- Gives a driven wheel of a toy robot its grip on hard floors and mats.
- Datum: the middle of the rim, on the axle.
- The rim is 26 mm in diameter and 14.2 mm wide. Round its middle runs a ridge 0.8 mm high, 1.8 mm wide at its foot, broken by six gaps of 2.4 mm.
- Rolling radius: 21.3 mm, to keep the robot level.
- The hull wall is 8.6 mm inboard of the datum. Snap barbs overhead come down to 22.4 mm above the axle.
- Load: up to 4.2 N on each wheel; the motor can bring 0.11 N m.
- It must neither creep round the rim nor walk off it, and goes on without glue.
- 40,000 a year, used indoors.

Natural rubber grips smooth floors well, and a pressed ring can be stretched over the rim. Its seat is 25.6 mm in diameter on a 26 mm rim, so it stays stretched by 1.6 %. A groove takes the rim's ridge and stops the tyre from walking off. Six bridges across the groove fill the ridge's gaps, so the torque passes through rubber in the gaps and not by friction alone.

A solid ring 8 mm thick would hardly yield under 4 N. I hollow it from the hull side with a slot 2.2 mm wide and 12.4 mm deep. That leaves 3.3 mm under the tread and a closed outer flank of about 2 mm, so the opening is out of sight. Twenty lugs on each shoulder, 0.6 mm high, bring the radius to 21.3 mm.

Over the lugs the tyre reaches 7.5 mm inboard, 1.1 mm short of the wall. A ring in the mould's core forms the hollow, and the soft rubber is peeled off it.

The part in build123d (millimetres):

```python
"""Tyre. A U-section, open toward the hull, with lugs on both shoulders. The two rows stand almost in line, 1.8 degrees apart."""

from build123d import *

WHEEL_R = 21.3
TYRE_W, TYRE_WALL, TYRE_SHOULDER, TYRE_GRIP, LUG_H, LUGS = 14.6, 2.2, 3, 0.2, 0.6, 20
TYRE_KEYS, TYRE_KEY_W = 6, 2.4  # bridges in the tyre's groove that lie in gaps of the rim's bead
RIM_R = 13
RIM_BEAD = 0.8
RIM_BEAD_W = 2.4


def rim_bead(grip=0):
    """The broken ridge round the rim's middle, which keeps the tyre on and drives it."""
    with BuildPart() as part:
        with BuildSketch(Plane.XZ):
            Polygon((RIM_R - RIM_BEAD, -RIM_BEAD_W / 2), (RIM_R + RIM_BEAD - grip, -RIM_BEAD_W / 4), (RIM_R + RIM_BEAD - grip, RIM_BEAD_W / 4), (RIM_R - RIM_BEAD, RIM_BEAD_W / 2), align=None)
        revolve(axis=Axis.Z)
        with PolarLocations(RIM_R, TYRE_KEYS, 180 / TYRE_KEYS):
            Box(4 * RIM_BEAD, TYRE_KEY_W, RIM_BEAD_W, mode=Mode.SUBTRACT)
    return part.part


half, seat, carcass = TYRE_W / 2, RIM_R - TYRE_GRIP, WHEEL_R - LUG_H
with BuildPart() as lug:
    with BuildSketch(Plane.XZ) as section:
        Polygon((carcass - TYRE_SHOULDER, half - 0.5), (carcass - 1, half - 2.5), (carcass - 1, 1.5), (WHEEL_R, 1.5), (WHEEL_R, half + 0.2), (carcass - TYRE_SHOULDER, half + 0.2), align=None)
        fillet(section.vertices().group_by(Axis.X)[-1].sort_by(Axis.Y)[-1], TYRE_SHOULDER)
    revolve(axis=Axis.Z, revolution_arc=0.6 * 360 / LUGS)
with BuildPart() as part:
    with BuildSketch(Plane.XZ) as section:
        with Locations((seat, 0)):
            Rectangle(carcass - seat, TYRE_W, align=(Align.MIN, Align.CENTER))
        fillet(section.vertices().group_by(Axis.X)[-1], TYRE_SHOULDER)
        with Locations((RIM_R + TYRE_WALL + 1.1, -half)):
            SlotOverall(2 * (TYRE_W - TYRE_WALL), 2.2, rotation=90, mode=Mode.SUBTRACT)
    revolve(axis=Axis.Z)
    add(rim_bead(TYRE_GRIP), mode=Mode.SUBTRACT)
    with PolarLocations(0, LUGS, -4):
        add(lug.part)
    with PolarLocations(0, LUGS, -4 + 180 / LUGS):
        add(lug.part, rotation=(180, 0, 0))

result = part.part
```
